- Ties the two side walls of an instrument's chassis together. Three bars carry drawer modules; a fourth, higher up, carries cable mounts. All four should be alike: 4,800 a year.
- Datum: centre of the bar's top face, x across, mm.
- Walls: inner faces at x ±177.5. M4 screws come from outside at y ±6, 16 below the top.
- A drip tray of 1.5 mm sheet lies on top, and the modules rest on it at x 0 and ±98, each held through it by two M4 screws from below, 32 to either side of its middle.
- Cable mounts: one M3 screw each from above at x 0 and ±98, y +5.
- Power supplies lie 22 below the top face, within x ±126.
- Worst load: a hand on an open drawer puts 230 N down on one bar, at the middle module's two screws.
- Dry indoor air.

With only 22 mm above the supplies, the bar has to get its stiffness from its shape. I bend 4 mm aluminium sheet into a channel 40 wide and 20 deep, open downward, which leaves 2 mm of air over the supplies. The module screws go up through the web from the open side.

Taking the ends as hinged, half the load on each side gives 115 N × 145.5 mm = 16.7 N·m at the middle. The channel's section modulus is about 740 mm³, so the stress is 23 MPa. Near the walls the flanges stop and a plate 22 mm wide runs on; 115 N × 12 mm gives it about the same stress.

The ends bend down as tabs 24 mm deep. Their two holes are tapped M4, since nobody can hold a nut inside once the modules are in. Four millimetres of sheet gives more than five turns of thread. The M3 holes are in every bar, so one part fits all four places.

The model, in OpenSCAD:

```openscad
// Cross bar. The centre of its top face is at x 0, y 29, z 85.5.

$fn = 96;
eps = 0.1;

SIDES = [-1, 1];
LANE = 98;
LANES = [-LANE, 0, LANE];
ALU = 4;
INNER = 177.5;
CROSS_Y = 29;
CHANNEL = [40, 20];
BASE_T = 5;
DECK = 92;
DRIP_T = 1.5;
BAR_TOP = DECK - BASE_T - DRIP_T;

// Vertical hole through the top sheet
module drill(x, y, d) {
    translate([x, y, BAR_TOP - ALU - eps])
        cylinder(d = d, h = ALU + 2 * eps);
}

// Rectangle below the x axis, with its two upper corners rounded
module rounded(width, height, r) {
    hull() {
        for (s = SIDES)
            translate([s * (width / 2 - r), -r]) circle(r);
        translate([-width / 2, -height]) square([width, height - r]);
    }
}

// Bent sheet: a flat web on top, with a leg down at each side
module bent(width, leg, length, t) {
    r = t;
    linear_extrude(length, center = true)
        difference() {
            rounded(width, leg, r + t);
            translate([0, -t]) rounded(width - 2 * t, leg - t + eps, r);
        }
}

difference() {
    translate([0, CROSS_Y, BAR_TOP])
        union() {
            // end tabs
            rotate([90, 0, 0])
                bent(2 * INNER, 24, 22, ALU);
            // channel
            rotate([90, 0, 90])
                bent(CHANNEL[0], CHANNEL[1], 2 * (INNER - 3 * ALU), ALU);
        }

    // cross screws, through the end tabs
    for (s = SIDES, d = [-6, 6])
        translate([s * (INNER - ALU / 2), CROSS_Y + d, BAR_TOP - 16])
            rotate([0, 90, 0])
                cylinder(d = 4, h = ALU + 2 * eps, center = true);

    for (x = LANES) {
        // module screws
        for (s = SIDES)
            drill(x + s * 32, CROSS_Y, 4.5);
        // cable mount's screw
        drill(x, CROSS_Y + 5, 3);
    }
}
```
